A small shaft, running at up to 6,000 rpm, drives the tool of a painting robot through a reducer. It needs a housing that can be assembled on the bench and slid into the wrist from the front. Measure from the wrist's centre toward the tool. The wrist body has a 34 H7 bore up to a seat at 76 mm, with four M3 threads on a 43 mm circle, then a recess 52 mm across up to 84, where a reducer begins.

The shaft's bearings, 12 x 21 x 5, occupy 25 to 30 and 74 to 79. They are pressed on the shaft, so their outer rings must be free to slide. A bevel gear overhangs the inner end and pushes sideways with up to 150 N at 13 mm from the centre. Grease surrounds everything. Every gram here is lifted by the whole arm. Yearly need: 300.

The gear's 150 N becomes about 195 N at the nearer bearing, because it overhangs a pair with centres 49 mm apart. That is little for a thick sleeve, so weight decides the material. In 6061 the piece weighs about 100 g; in steel it would be about 290.

It is a plain cylinder, 33.97 mm across from 25 to 76, which slides into the 34 mm bore and is guided over its full length. A 50 mm flange, 3 mm thick, stops on the seat. The M3 heads then end at 82, 2 mm short of the reducer.

Both ends are bored to 21 mm for the bearings, with 18 mm between. The front seat is 0.05 mm deeper than the bearing needs, so the outer rings can settle without being squeezed together. Turning and boring from both ends makes the whole form; only the four flange holes are drilled.

The model, in build123d:

```python
"""A6 sleeve."""

import math
from collections import namedtuple
from build123d import *

LEAD = 0.5
DRILL_POINT = 0.6
SLIP = 0.03
Thread = namedtuple("Thread", "pitch clear head key")
METRIC = {3: Thread(0.5, 3.4, 5.5, 2.5), 4: Thread(0.7, 4.5, 7, 3), 5: Thread(0.8, 5.5, 8.5, 4), 6: Thread(1, 6.6, 10, 5), 8: Thread(1.25, 9, 13, 6),
          10: Thread(1.5, 11, 16, 8), 12: Thread(1.75, 13.5, 18, 10), 16: Thread(2, 18, 24, 14)}
X, Y, Z = Vector(1, 0, 0), Vector(0, 1, 0), Vector(0, 0, 1)


def ring(pcd, count, start=0):
    """Points on a bolt circle."""
    return [(p.position.X, p.position.Y) for p in PolarLocations(pcd / 2, count, start).local_locations]


def facing(way, x=0, y=0, z=0):
    """The plane through a point that looks along way."""
    return Plane((x, y, z), Y if abs(way.X) == 1 else X, way)


KEY_PROUD = {4: 1.5, 5: 2, 6: 2.5}  # DIN 6885: how far a key of that width stands out of its shaft
MODULE, BACKLASH = 1.5, 0.1
Cut = namedtuple("Cut", "kind plane spots size depth above cored fit pitch through ledge drilled", defaults=(0, 0, 0, False, 0, False, 0, 0))


def drill(plane, spots, d, depth, above=0):
    """A through hole."""
    return Cut("drill", plane, spots, d, depth, above, through=True)


def clearance(plane, spots, screw, depth, above=0):
    return drill(plane, spots, METRIC[screw].clear, depth, above)


def tap_drill(cut):
    return round(cut.size - cut.pitch + 0.01, 1)


def revolved(points, axis=Axis.Z):
    """A solid of revolution from (radius, height) corners, about z or x."""
    with BuildPart(mode=Mode.PRIVATE) as solid:
        with BuildSketch(Plane.XZ):
            Polygon(*(points if axis == Axis.Z else [(h, r) for r, h in points]), align=None)
        revolve(axis=axis)
    return solid.part


def cutter(cut):
    """The metal that one feature takes away."""
    top, floor = cut.above, -cut.depth
    if cut.kind == "face":
        return Solid.make_box(*cut.size, top, Plane((-cut.size[0] / 2, -cut.size[1] / 2, 0)))
    if cut.kind in ("pocket", "notch", "slot"):
        with BuildPart(mode=Mode.PRIVATE) as room:
            with BuildSketch(Plane.XY.offset(floor)):
                width, height, radius = cut.size
                SlotOverall(height, width, rotation=90) if 2 * radius == width else RectangleRounded(width, height, radius)
            extrude(amount=top - floor)
        return room.part
    if cut.kind == "spigot":
        r, outside = cut.size[0] / 2, cut.size[1] / 2
        return revolved([(r - LEAD - 1, 1), (r, -LEAD), (r, floor), (outside, floor), (outside, 1)])
    r = cut.size / 2
    rim = [(r + LEAD, top), (r, -LEAD)] if cut.kind in ("bore", "mouth") and cut.fit else [(r, top)]
    core, deeper = (tap_drill(cut) / 2, max(2 * cut.pitch, cut.drilled - cut.depth)) if cut.kind == "tap" else (r - 0.1, 1)
    pilot = [(core, floor), (core, floor - deeper)] if cut.kind in ("tap", "ream") and not cut.through else []
    outline = [*rim, (r, floor), *pilot]
    return revolved([(0, top), *outline, (0, outline[-1][1] - (DRILL_POINT * outline[-1][0] if cut.drilled else 0))])


def machine(cuts):
    """Takes a table of features out of the part that is being built."""
    for cut in cuts.values():
        tool = cutter(cut)
        add([cut.plane.location * Pos(spot) * tool for spot in cut.spots], mode=Mode.SUBTRACT)


A6_BORE = 34
A6_SLEEVE_X = 76
A6_SLEEVE_SCREWS = ring(43, 4, 22.5)
Turned = namedtuple("Turned", "outside inside cuts", defaults=((), {}))
Bearing = namedtuple("Bearing", "name bore inner outer od width grams")
SHAFT_BEARING = Bearing("BEARING 6801", 12, 14.9, 15.3, 21, 5, 6)
SHAFT_FLOAT = 0.05
MITRE_BACK = 25


def steps(*lengths):
    """A stepped outline from z, diameter, z, diameter ... z."""
    return [(d, z) for z0, d, z1 in zip(lengths[::2], lengths[1::2], lengths[2::2]) for z in (z0, z1)]


def bearing_pair(start, span):
    seat, width = SHAFT_BEARING.od, SHAFT_BEARING.width
    return steps(start, seat, MITRE_BACK + width, 18, span - width - SHAFT_FLOAT, seat, span)


A6_SLEEVE = Turned(steps(MITRE_BACK, A6_BORE - SLIP, A6_SLEEVE_X, 50, A6_SLEEVE_X + 3), bearing_pair(MITRE_BACK, A6_SLEEVE_X + 3), {"screw holes": clearance(facing(Z, z=A6_SLEEVE_X + 3), A6_SLEEVE_SCREWS, 3, 3)})


def turned_outline(piece, edge=0.3):
    """The half section as (radius, z), counter-clockwise, with its outer corners chamfered."""
    inside = piece.inside or [(0, piece.outside[0][1]), (0, piece.outside[-1][1])]
    corners, outline = [Vector(d / 2, z) for d, z in [*piece.outside, *inside[::-1]]], []
    for before, here, after in zip(corners[-1:] + corners, corners, corners[1:] + corners[:1]):
        a, b = (here - before).normalized(), (after - here).normalized()
        outline += [here - a * edge, here + b * edge] if a.cross(b).Z > 0.7 and here.X else [here]
    return [(round(p.X, 3), round(p.Y, 3)) for p in outline]


def flank(teeth, radius):
    """A point on the upper flank of a 20 degree involute tooth gap that lies on the x axis."""
    pitch, angle = MODULE * teeth / 2, math.radians(20)
    roll = math.acos(min(pitch * math.cos(angle) / radius, 1))
    half = (math.pi * MODULE + BACKLASH) / (4 * pitch) - math.tan(angle) + angle + math.tan(roll) - roll
    return radius * math.cos(half), radius * math.sin(half)


def tooth_gap(teeth):
    pitch = MODULE * teeth / 2
    side = [flank(teeth, pitch + k * MODULE) for k in (-1.25, 0, 1.1)]
    with BuildSketch(mode=Mode.PRIVATE) as gap:
        with BuildLine():
            ThreePointArc(*side)
            Line((side[0][0], 0), side[0])
            Line(side[-1], (side[-1][0] + MODULE, 0))
            mirror(about=Plane.XZ)
        make_face()
    return gap.sketch


def hub_keyway(shaft, key, z0, z1):
    """Cuts a DIN 6885 keyway into the part that is being built."""
    with Locations((0, 0, z0)):
        Box(shaft / 2 + KEY_PROUD[key] + 0.3, key + SLIP, z1 - z0, align=(Align.MIN, Align.CENTER, Align.MIN), mode=Mode.SUBTRACT)


piece = A6_SLEEVE
teeth = 0
servo = None

low, high = piece.outside[0][1], piece.outside[-1][1]
with BuildPart() as part:
    with BuildSketch(Plane.XZ):
        Polygon(*turned_outline(piece), align=None)
    revolve(axis=Axis.Z)
    if piece.cuts:
        machine(piece.cuts)
    if servo:
        hub_keyway(servo.shaft, servo.key, low, high)
    if teeth:
        gap = extrude(tooth_gap(teeth), high, dir=Z, mode=Mode.PRIVATE)
        with PolarLocations(0, teeth, 180 / teeth):
            add(gap, mode=Mode.SUBTRACT)

result = part.part
```
